Three like ribs form the middle of a rover's lit tail, and I'd like you to draw them. The datum is the outer face of the rear wall, with heights from the floor.

- Wall: slots 2.8 mm wide, from 12 to 100 mm up.
- Rods: two, 3 mm thick, 7.5 mm inside the face at heights 22 and 90.
- Light: a strip of LEDs 5 mm wide, 12.3 mm inside, at height 56.
- Cover above: its underside falls from 135.5 mm at the wall to 116 mm at its end, 77 mm out. Teeth 2.44 mm apart grip the rib's top 4 mm at 62 mm out.
- Tray below: its surface falls from 1 mm above the floor to 3.5 mm below, and ends 86 mm out.

The rib should show a little past both, but stay within 100 mm. People touch it; allow 10 N sideways at the tip. We make 15 a year.

Light fed into clear acrylic comes out at its edges, so a rib that should glow wants plenty of edge. This one is 2.5 mm thick and 88 mm long outside the wall. A notch 44 mm deep splits its outer end into two arms, and the notch's sides light up too. All of it is one laser cut.

The root passes 12 mm through the wall onto the two rods, in 3.4 mm holes. Two pockets leave a tongue 14 mm high that faces the LEDs.

Top and bottom follow the neighbours with 1 mm to spare: 134.5 falling to 115 mm under the cover, and 2 above the floor to 2.5 below it over the tray. The tip stands 11 mm past the cover and 2 mm past the tray.

The root is the weak place, because only 26.8 mm of its height is left at the rod holes, besides the free tongue. With 10 N sideways at the tip, 88 mm out, it sees at most 880 / 28 = 31 MPa, under half of acrylic's strength. Rounded corners keep cracks from starting in the notch.

The model, in build123d:

```python
"""Tail rib centre."""

from build123d import *

PIVOT_Z = 178
BLOCK_H = 36
RAIL_TOP = 308
FLOOR_Z = PIVOT_Z - BLOCK_H / 2
FLOOR_X = 172
SKIN = 2
DECK_SECTION = [(0, -8), (34, -8), (48, 0), (80, 0), (116, -26)]
TAIL_SECTION = [(0, -30), (24, -30), (44, -22), (94, -22), (120, -46)]
DECK_REAR = 164
TAIL_X = 251
UNDERTRAY_ROOT = [(0, 1), (17, 1), (43, -1), (77, -1), (94, 0)]  # heights over the floor
UNDERTRAY_TIP = [(0, -3.5), (17, -3.5), (43, -17.5), (77, -17.5), (94, -11)]
COMB_T = 2
COMB_BAR = 10
COMB_FACE = FLOOR_X + COMB_T
COMB_SLOT = (12, 100)  # heights over the floor
RIB_RODS_Z, RIB_ROD_X, RIB_ROD_D = (22, 90), -7.5, 3
LED_Z = 56
RIB_T, RIB_PITCH, RIB_NOTCH_X = 2.5, 15, 218
RIB_PLACES = {"centre": (-1, 0, 1), "inner": (-2, 2), "main": (-5, -4, -3, 3, 4, 5), "outer": (-6, 6)}
TAIL_RIB_TIPS = {"centre": 262, "inner": 264, "main": 266, "outer": 261}
UP = (0, 0, 1)
SIDES = (-1, 1)
CUT = Mode.SUBTRACT


def outline(points, plane=Plane.XY):
    """A closed sketch through (x, y) corners; (x, y, r) is a rounded corner."""
    with BuildSketch(plane) as sketch:
        with BuildLine():
            Polyline([p[:2] for p in points], close=True)
        make_face()
        for x, y, r in (p for p in points if len(p) == 3):
            fillet(sketch.vertices().sort_by_distance((x, y, 0))[0], r)
    return sketch.sketch


def prism(points, plane, depth, mode=Mode.ADD, taper=0):
    extrude(outline(points, plane), amount=depth, dir=plane.z_dir, taper=taper, mode=mode)


def facing(at, way):
    return Location(Plane(at, z_dir=way))


def boss(d, places, length, way=UP, mode=Mode.ADD):
    with Locations(*[facing(at, way) for at in places]):
        Cylinder(d / 2, length, align=(Align.CENTER, Align.CENTER, Align.MIN), mode=mode)


def holes(d, places, depth, way=UP):
    boss(d, places, depth, way, CUT)


def height(section, y):
    (y0, z0), (y1, z1) = next((a, b) for a, b in zip(section, section[1:]) if abs(y) <= b[0])
    return z0 + (z1 - z0) * (abs(y) - y0) / (y1 - y0)


def between(root, tip, share):
    return [(a + (c - a) * share, b + (d - b) * share) for (a, b), (c, d) in zip(root, tip)]


def cover_height(root, tip, section, x, y):
    return height(between(DECK_SECTION, section, (x - root) / (tip - root)), y)


def rib_top(root, tip, section, x, faces):
    return round(min(cover_height(root, tip, section, x, y) for y in faces) + RAIL_TOP - FLOOR_Z - SKIN - 1, 1)


def tail_edge(kind, faces):
    tip, notch = TAIL_RIB_TIPS[kind] - COMB_FACE, RIB_NOTCH_X - COMB_FACE
    first, last = (rib_top(DECK_REAR, TAIL_X, TAIL_SECTION, x, faces) for x in (COMB_FACE, TAIL_X))
    under = [round(max(height(section, y) for y in faces) + 1, 1) for section in (UNDERTRAY_ROOT, UNDERTRAY_TIP)]
    return [(0, under[0]), (tip, under[1], 10), (tip, 21, 12), (notch, 41, 12), (notch, 68, 6), (tip, 84, 9), (tip, last - 9, 10), (TAIL_X - COMB_FACE, last, 10), (0, first)]


kind = "centre"
edge = tail_edge

low, high, root = COMB_SLOT[0] + 0.2, COMB_SLOT[1] - 0.2, -COMB_T - COMB_BAR
faces = [k * RIB_PITCH + s * RIB_T / 2 for k in RIB_PLACES[kind] for s in SIDES]
with BuildPart() as part:
    prism([(0, high), (root, high, 1), (root, low, 1), (0, low), *edge(kind, faces)], Plane.XY, RIB_T)
    holes(RIB_ROD_D + 0.4, [(RIB_ROD_X, y, 0) for y in RIB_RODS_Z], RIB_T)
    for a, b in ((RIB_RODS_Z[0] + 7, LED_Z - 7), (LED_Z + 7, RIB_RODS_Z[1] - 7)):  # the tongue between them takes the light in
        prism([(root, a), (-COMB_T - 0.5, a, 3), (-COMB_T - 0.5, b, 3), (root, b)], Plane.XY, RIB_T, CUT)

result = part.part
```
